This cover shuts a servo motor's encoder in against water jets and lets its lead out on top; 50,000 a year, at up to 105 °C. It fits on a metal shield whose rear face is the datum. There a spigot of 53.96 mm stands 4 mm high, with a 1.5 mm O-ring in a groove of 51.9 mm. The shield's outline, a 58.4 mm square with relieved corners that narrows rearward by 0.55° a side, runs on over the cover. The encoder is 38 mm across and reaches 20 mm behind the datum; 37 mm are free in all. Seen from the front, the shield has M3 threads at (-26.2, 14.2), and screw heads 4.5 mm wide and 2.5 mm high at (-16.1, 26), each repeated at quarter turns. On top, 29 mm from the axis, comes an outlet cap of 13.6 x 18 mm, centred 15.5 mm behind the datum. Two 2.2 mm tapping screws hold it, 3.8 mm to either side of its centre along the axis and 6.3 mm across, on opposite corners: seen from the front, the rear one is on the right. Nine 0.7 mm wires pass under it.

The shape has a deep room, lobes and a sealed seat on its side, so I mould it in flame-retardant nylon with 30% glass. It opens along the axis, and one slide forms the cap's seat, the wire window and the screw pilots.

It is 22.5 mm long with a 2 mm end wall, which leaves 20.5 mm for the encoder. The mouth is 54.2 mm, 0.24 mm over the spigot, and a short taper leads the O-ring in. That bore is held closer than the rest, as the squeeze depends on it. The ring stands 54.9 mm wide in its groove, so the edge of a taper that opened to only 54.7 mm could nick it. This one opens to 55.2 mm and runs 1 mm deep, which ends it short of where the ring seals. Beside the M3 holes it thins the rim to 0.4 mm at the very edge, and to 0.9 mm at the taper's foot.

The 6.5 mm window lets the wires through. The cap's screws need more depth than the wall has there, so two ribs, 4.4 mm wide, hang inside under them. The pilots are 7.8 mm deep and stay blind, so no water follows the threads.

Four notches, 4.5 mm deep, clear the shield's screw heads. The M3 screws run the length of the other lobes, with their heads sunk 2.4 mm into the rear.

CAD program (CadQuery, mm):

```python
"""Rear cover. z = 0 is the shield's rear face, the cover lies at negative z, and y is up.

Stations (SHIELD_Z, COVER_Z, ENCODER_CAP_Z) are measured from the motor's front flange, 83 mm ahead of that face.
"""

import math
import cadquery as cq

FRAME = 60
HOUSING_L, SHIELD_T, COVER_L = 77.5, 5.5, 22.5
SHIELD_Z = -HOUSING_L
COVER_Z = SHIELD_Z - SHIELD_T
RELIEF, BARREL_R, LOBE_R, ROOT_R = 10, 30.4, 1.6, 1
DRAFT = 0.55  # degrees, one taper from the flange to the rear
MOULDED_PLAY = 0.2
STATOR_D = 54
COVER_SCREW = (-26.2, 14.2)
COVER_WALL, COVER_EDGE_R, COVER_COVE = 2, 0.5, 2.5
NOTCH_AT, NOTCH_D, NOTCH_L = (-16.5, 26.3), 5.9, 4.5
HEAD_SEAT_D, HEAD_SEAT_L, HEAD_SLOT_W = 6, 2.4, 3
COVER_RIB_W, COVER_RIB_Y, TAPPING_PILOT, TAPPING_DEPTH = 4.4, 20.2, 1.75, 7.8
CAP_R = 1.2
SEAT_PLAY = 0.3
SEAT_Y = 29
ENCODER_CAP = (13.6, 18)
ENCODER_CAP_Z = -98.5
ENCODER_SCREWS = [(-3.8, 6.3), (3.8, -6.3)]
WINDOW_D, WINDOW_X = 6.5, -1


def slope(degrees):
    return math.tan(math.radians(degrees))


def rounded_rect(width, height, radius):
    return cq.Sketch().rect(width, height).vertices().fillet(radius)


def tapered_cores(workplane, points, end_r, mouth_r, depth):
    """Conical cores with their mouths on the workplane, reaching down from it."""
    core = cq.Solid.makeCone(mouth_r, end_r, depth, dir=cq.Vector(0, 0, -1))
    return workplane.pushPoints(points).eachpoint(lambda loc: core.moved(loc), True)


def body_outline(z):
    """The body's section at station z: a square with relieved corners, in which the barrel shows."""
    lean = -z * slope(DRAFT)
    side, reach = FRAME - 2 * lean, FRAME / 2 - RELIEF - lean

    def is_root(v):
        on_barrel = abs(math.hypot(v.X, v.Y) - BARREL_R + lean) < 0.01
        return on_barrel and min(abs(v.X), abs(v.Y)) > reach - 0.01

    return (
        cq.Sketch()
        .rect(side, 2 * reach)
        .rect(2 * reach, side)
        .circle(BARREL_R - lean)
        .rect(side, side, mode="i")
        .clean()
        .vertices()
        .filter(lambda v: math.hypot(v.X, v.Y) > BARREL_R + 1)
        .fillet(LOBE_R - lean)
        .reset()
        .vertices()
        .filter(is_root)
        .fillet(ROOT_R + lean)
        .reset()
    )


def body_shell(z, length):
    """The drafted outside of the body from station z rearward, with its front face on z = 0."""
    return cq.Workplane("YX").placeSketch(body_outline(z)).extrude(length, taper=DRAFT)


COVER_DEPTH = COVER_L - COVER_WALL
COVER_SEAT_Z = ENCODER_CAP_Z - COVER_Z


def cover_seat():
    """The cap's seat on top of the cover: x along the motor, z up."""
    return cq.Workplane("ZX", origin=(0, SEAT_Y, COVER_SEAT_Z))


def cover_room():
    """The inside of the cover, with the two ribs that take the cap's screws."""
    mouth = STATOR_D + MOULDED_PLAY
    inner = mouth - 2 * (COVER_DEPTH - COVER_COVE) * slope(DRAFT)
    # The mouth's taper opens wider than the O-ring, which stands 54.9 wide in its groove
    points = [(0, 0), (mouth + 1, 0), (mouth, -1), (inner, COVER_COVE - COVER_DEPTH),
              (inner - 2 * COVER_COVE, -COVER_DEPTH), (0, -COVER_DEPTH)]
    room = (
        cq.Workplane("XZ")
        .polyline([(d / 2, z) for d, z in points])
        .close()
        .revolve(360, (0, 0, 0), (0, 1, 0))
    )
    for along, across in ENCODER_SCREWS:
        rib = (
            cq.Workplane("XY", origin=(across, COVER_RIB_Y + 10 / 2, -COVER_DEPTH))
            .placeSketch(rounded_rect(COVER_RIB_W, 10, 1))
            .extrude(COVER_SEAT_Z + along + COVER_RIB_W / 2 + COVER_DEPTH, taper=DRAFT)
        )
        room = room.cut(rib)
    return room


def cover_front_cores():
    """One lobe's notch over the head of a shield screw, and the blind hole that lightens the lobe."""
    x, y = NOTCH_AT[0] + NOTCH_D / 2 - 10 / 2, NOTCH_AT[1] - NOTCH_D / 2 + 10 / 2
    notch = (
        cq.Workplane("XY", origin=(x, y, -NOTCH_L))
        .placeSketch(rounded_rect(10, 10, NOTCH_D / 2 - 0.05))
        .extrude(NOTCH_L, taper=-DRAFT)
    )
    hole = tapered_cores(
        cq.Workplane("XY", origin=(0, 0, -NOTCH_L)),
        [(NOTCH_AT[0] + 0.7, NOTCH_AT[1] - 0.3)],
        1.5, 1.7, COVER_DEPTH - NOTCH_L,
    )
    return notch.union(hole)


def cover_head_seat():
    """One lobe's seat for the head of a cover screw; it breaks out through the side."""
    return (
        cq.Workplane("XY", origin=(0, 0, -COVER_L))
        .moveTo(*COVER_SCREW)
        .circle(HEAD_SEAT_D / 2)
        .extrude(HEAD_SEAT_L)
        .moveTo(COVER_SCREW[0] - 5 / 2, COVER_SCREW[1])
        .rect(5, HEAD_SLOT_W)
        .extrude(HEAD_SEAT_L)
    )


def cover_outlet():
    """The encoder cap's flat seat, the lead's window and the screws' pilot holes."""
    length, width = ENCODER_CAP[0] + 4, ENCODER_CAP[1] + 2 * SEAT_PLAY
    seat = (
        cover_seat()
        .center(ENCODER_CAP[0] / 2 + SEAT_PLAY - length / 2, 0)
        .rect(length, width)
        .extrude(2)
        .edges("|Y")
        .fillet(CAP_R)
    )
    window = tapered_cores(cover_seat(), [(WINDOW_X, 0)], WINDOW_D / 2 - 0.1, WINDOW_D / 2, 6)
    pilots = tapered_cores(cover_seat(), ENCODER_SCREWS, TAPPING_PILOT / 2 - 0.05, TAPPING_PILOT / 2, TAPPING_DEPTH)
    return seat.union(window).union(pilots)


room, notch, head_seat, outlet = cover_room(), cover_front_cores(), cover_head_seat(), cover_outlet()
screw_hole = tapered_cores(cq.Workplane("XY"), [COVER_SCREW], 1.6, 1.8, COVER_L - HEAD_SEAT_L)

part = body_shell(COVER_Z, COVER_L).faces("<Z").edges().fillet(COVER_EDGE_R).cut(room)
for k in range(4):
    for tool in (notch, head_seat, screw_hole):
        part = part.cut(tool.rotate((0, 0, 0), (0, 0, 1), 90 * k))

result = part.cut(outlet)
```
